Each of a drone's six arms, ground carbon tubes of 30 mm, is held at its root by two clamps, and this is the upper half of a clamp; 1,800 are needed a year. Measured from the tube's axis, the lower half ends 0.5 mm below it and has M3 threads 19 mm to each side, while the frame's upper plate rests on the cap 19 mm above the axis and is held by M3 x 6 screws 12 mm to each side, through 1.5 mm of plate. In the worst place full thrust lifts the tube against the cap with 510 N, and at one clamp of each arm an M3 screw from above must enter a 3.2 mm hole in the top of the tube to stop it turning. The heads of this screw and of the clamp screws sit on the cap, in 6.5 mm holes in the plate.

The cap is a constant profile, so it is milled from 6061 as a section 46 mm wide and 8 mm thick, then drilled from the top. Its lower faces stop 0.5 mm above the tube's axis. With the other half that leaves a 1 mm gap, so the screws squeeze the tube and not each other.

Two 3.4 mm holes at ±19 mm pass the clamp screws. Each carries 255 N, about 50 MPa in an M3 thread. Over the tube 4 mm of metal remains, enough for a threaded hole in the middle that takes the pin screw. Every cap has this hole, so there is only one kind to stock.

The plate's threads at ±12 mm are blind and 5.5 mm deep. The drill goes to 7 mm and stays short of the bore. The plate can therefore come off while the arms stay clamped.

The model, in FreeCAD:

```python
"""Clamp cap."""

import math
import FreeCAD as App
import Part
from FreeCAD import Vector

M3_CLEAR = 3.4
TAP_DRILL = {3: 2.5, 4: 3.3}
PITCH = {2: 0.4, 3: 0.5, 4: 0.7, 5: 0.8}
ARM_Z = 336
ARM_D = 30
ROOF_Z = 355
CLAMP_W, CLAMP_T, CLAMP_PITCH, CLAMP_GAP = 46, 8, 38, 1
CAP_PITCH = 24
CAP_THREAD = 5.5


def drill_depth(size, depth):
    """The tap drill goes three pitches past the thread."""
    return depth + 3 * PITCH[size]


def tapped(size, depth):
    """The room of a blind tapped hole that runs down from the origin."""
    core, end = TAP_DRILL[size] / 2, drill_depth(size, depth)
    tip = core * math.tan(math.radians(20))
    thread = Part.makeCylinder(size / 2, depth, Vector(0, 0, -depth))
    drill = Part.makeCylinder(core, end, Vector(0, 0, -end))
    point = Part.makeCone(0, core, tip, Vector(0, 0, -end - tip))
    return thread.multiFuse([drill, point]).removeSplitter()


def cap_section():
    x, y = -CLAMP_T / 2, CLAMP_W / 2
    low, high = CLAMP_GAP / 2, ROOF_Z - ARM_Z
    bore = math.sqrt((ARM_D / 2) ** 2 - low ** 2)
    outline = Part.makePolygon([
        Vector(x, bore, low),
        Vector(x, y, low),
        Vector(x, y, high),
        Vector(x, -y, high),
        Vector(x, -y, low),
        Vector(x, -bore, low),
    ])
    arc = Part.Arc(Vector(x, -bore, low), Vector(x, 0, ARM_D / 2), Vector(x, bore, low))
    return Part.Face(Part.Wire(outline.Edges + [arc.toShape()]))


cap = cap_section().extrude(Vector(CLAMP_T, 0, 0))
corners = [e for e in cap.Edges if abs(e.BoundBox.XLength - CLAMP_T) < 0.01]
cap = cap.makeFillet(1, corners)

top = ROOF_Z - ARM_Z
holes = [Part.makeCylinder(3 / 2, top)]
for side in (-1, 1):
    holes.append(Part.makeCylinder(M3_CLEAR / 2, top, Vector(0, side * CLAMP_PITCH / 2, 0)))
    holes.append(tapped(3, CAP_THREAD).translated(Vector(0, side * CAP_PITCH / 2, top)))

result = cap.cut(holes)
Part.show(result)
```
